- Closes a plastic control console from below and carries it, overhanging, from a machine's steel base.
- Datum: the middle of the base's front edge, on its underside; y to the back, z up, mm.
- Base: four M4 threads at x = ±15 and ±45, y = 8.
- Console: four bosses for 2.9 mm tapping screws, driven from below. Their ends lie at (±71.5, -72.9, 3.5) and (±71.5, -22.9, 3.5) and slope 20°, rising to the back.
- Room inside the console: 161 wide; the front wall is at y = -93.5 in the middle, bowed to a radius of 857.5.
- The bench is at z = -8.
- Load: 100 N pressed down at y = -65.5.
- Dry indoor air, with a spill now and then.
- 600 a year.

This is a cantilever that is also a lid, so it is one piece of sheet, laser-cut and bent without special tools. Galvanised steel needs no paint.

A tongue, 112 mm wide, reaches 20 mm under the base and takes the four screws. The worst section is the row of screws: 100 N x 73.5 mm = 7.4 N m. Less four 4.5 mm holes, 94 mm of 2 mm sheet are left there: 6 x 7,350 / (94 x 2²) = 117 MPa, which mild steel carries. The floor lies 6 mm above the bench, so it can sag a little without touching.

In front the pan widens to 159 mm and follows the console's bow, with a small gap all round. Four tabs, 16 mm wide, are cut free from the floor and bent up by 20°. They lie flat against the sloping bosses, so the screws go in square. Each tab has a 3.2 mm hole, and a 2 mm slit beside it ends in a round at the bend.

CAD program (OpenSCAD, mm):

```openscad
// Console pan. Closes the console from below and carries it on the base; four tabs lie flat against the console's sloping bosses.
// The origin is on the bench, under the middle of the base: the brief's datum lies at (0, -195, 8) here.

$fn = 96;
eps = 0.01;

CLEAR_3 = 3.2;
CLEAR_4 = 4.5;
FOOT_H = 8;
SLOPE = 20;
CONSOLE_BACK = -197;
BOW_R = 860;
PAN_W = 159;
PAN_T = 2;
PAN_R = 2;
PAN_FRONT = -288;
PAN_TONGUE_W = 112;
PAN_BACK = -175;
PAN_SCREWS = [for (x = [-45, -15, 15, 45]) [x, -187]];
TAB_W = 16;
TAB_L = 17;
TAB_HOLE = 10;
TAB_ROOTS = [-278, -228];
TAB_SLIT = 2;
TAB_X = PAN_W / 2 - TAB_W / 2;
TABS = [for (y = TAB_ROOTS) for (x = [-TAB_X, TAB_X]) [x, y]];

// Rounded rectangle, centred on x, with its back edge at y = 0.
module rounded_plate(w, l, r) {
    translate([-w / 2 + r, -l + r])
        offset(r = r)
            square([w - 2 * r, l - 2 * r]);
}

// The pan's flat part, with a gap where each tab rises.
module pan_floor() {
    difference() {
        intersection() {
            union() {
                translate([0, CONSOLE_BACK]) rounded_plate(PAN_W, PAN_W, 2);
                translate([0, PAN_BACK]) rounded_plate(PAN_TONGUE_W, PAN_W, 2);
            }
            translate([0, PAN_FRONT + BOW_R]) circle(BOW_R, $fn = 1440);
        }
        for (side = [-1, 1], y = TAB_ROOTS) {
            // gap, open at the pan's side
            translate([side * (TAB_X - TAB_SLIT / 2 + eps / 2), y + TAB_L / 2 + TAB_SLIT])
                square([TAB_W + TAB_SLIT + eps, TAB_L + 2 * TAB_SLIT], center = true);
            // round end of the slit beside the root
            translate([side * (TAB_X - TAB_W / 2 - TAB_SLIT / 2), y])
                circle(TAB_SLIT / 2);
        }
        for (p = PAN_SCREWS)
            translate(p) circle(d = CLEAR_4);
    }
}

// Point of the tab's side profile: l along the slope, r below the bend axis.
function bent(a, r, l = 0) =
    [r * sin(a) + l * cos(a), -r * cos(a) + l * sin(a)];

// Bend and flat tab, with the bend axis along x through the origin.
module tab() {
    steps = 10;
    outer = PAN_R + PAN_T;
    difference() {
        rotate([90, 0, 90])
            linear_extrude(TAB_W, center = true)
                polygon(concat(
                    [[-eps, -outer]],
                    [for (i = [0 : steps]) bent(SLOPE * i / steps, outer)],
                    [bent(SLOPE, outer, TAB_L), bent(SLOPE, PAN_R, TAB_L)],
                    [for (i = [steps : -1 : 0]) bent(SLOPE * i / steps, PAN_R)],
                    [[-eps, -PAN_R]]
                ));
        rotate([SLOPE, 0, 0])
            translate([0, TAB_HOLE, -outer - eps])
                cylinder(h = PAN_T + 2 * eps, d = CLEAR_3);
    }
}

module pan() {
    translate([0, 0, FOOT_H - PAN_T])
        linear_extrude(PAN_T)
            pan_floor();
    for (root = TABS)
        translate([root[0], root[1], FOOT_H + PAN_R])
            tab();
}

pan();
```
